- Guides the sliding eyepiece tube of a small finder telescope, and closes the rear of its body.
- Datum: the body's rear end face. The body is 21 mm outside, with a 19.5 x 0.5 mm inside thread 8 mm deep.
- The sliding tube is 15 mm in diameter. It carries an 18.3 mm lip inside the body and an eyecup outside, 17 mm across at its front. These are 60 mm apart, and both come up against this part.
- At least 45 mm of stroke is wanted.
- The tube must stay where it is put, with about 3 N of drag. Wool felt 1 mm thick, cut 2 mm wide, is at hand and should be squeezed by 10 %.
- A careless pull at the end of the stroke: 12.5 N.
- Indoor dust only; 800 a year.

Guide length and stroke share the same 60 mm. A bush 12 mm long leaves 48 mm of stroke and still guides the tube on both sides of the felt.

It is turned from free-cutting brass C360 hollow bar, with the bore and thread in one chucking so that they run true. The bore is 15.2 mm. The felt lies in a groove 2 mm wide and 16.8 mm across, which leaves 0.9 mm for the 1 mm strip.

The threaded spigot is 7 mm long, with a relief at the shoulder so that the rim seats on the body. Its inner end is the stop for the lip. The rim is 22 mm across and 3 mm long, 0.5 mm proud of the body for the fingers, with a rounded edge. Behind it an 18 mm neck stands out 2 mm and meets the eyecup.

The part in OpenSCAD (millimetres):

```openscad
// Finder bush.

$fn = 96;

TUBE_PLAY = 0.2;
// pitch of the tube threads, and how they end
FINE = 0.5;
RELIEF = 1.2;
FINDER_THREAD = 19.5;
BUSH_RIM = 1;
BUSH_RIM_L = 3;
BUSH_NECK_D = 18;
BUSH_L = 5;
BUSH_SPIGOT_L = 7;
FELT_AT = 0.8;
FELT_W = 2;
FELT_SEAT_D = 16.8;
DRAW_D = 15;
FINDER_D = 21;

tube_d = FINDER_D;
rim_fillet = 0.8;
eps = 0.01;

module rim() {
    r = (tube_d + BUSH_RIM) / 2;
    rotate_extrude()
        hull() {
            square([r, BUSH_RIM_L - rim_fillet]);
            square([r - rim_fillet, BUSH_RIM_L]);
            translate([r - rim_fillet, BUSH_RIM_L - rim_fillet])
                circle(r = rim_fillet);
        }
}

module neck() {
    cylinder(h = BUSH_L, d = BUSH_NECK_D);
}

// A plain thread: chamfered, with a relief where it ends at a shoulder.
module spigot() {
    r = FINDER_THREAD / 2;
    chamfer = 0.7 * FINE;
    groove_r = (FINDER_THREAD - 1.6 * FINE) / 2;
    rotate_extrude()
        polygon([
            [0, -BUSH_SPIGOT_L],
            [r - chamfer, -BUSH_SPIGOT_L],
            [r, -BUSH_SPIGOT_L + chamfer],
            [r, -RELIEF],
            [groove_r, -RELIEF],
            [groove_r, eps],
            [0, eps]
        ]);
}

module bore() {
    translate([0, 0, -BUSH_SPIGOT_L - eps])
        cylinder(h = BUSH_SPIGOT_L + BUSH_L + 2 * eps, d = DRAW_D + TUBE_PLAY);
}

module felt_seat() {
    translate([0, 0, FELT_AT])
        cylinder(h = FELT_W, d = FELT_SEAT_D);
}

difference() {
    union() {
        rim();
        neck();
        spigot();
    }
    bore();
    felt_seat();
}
```
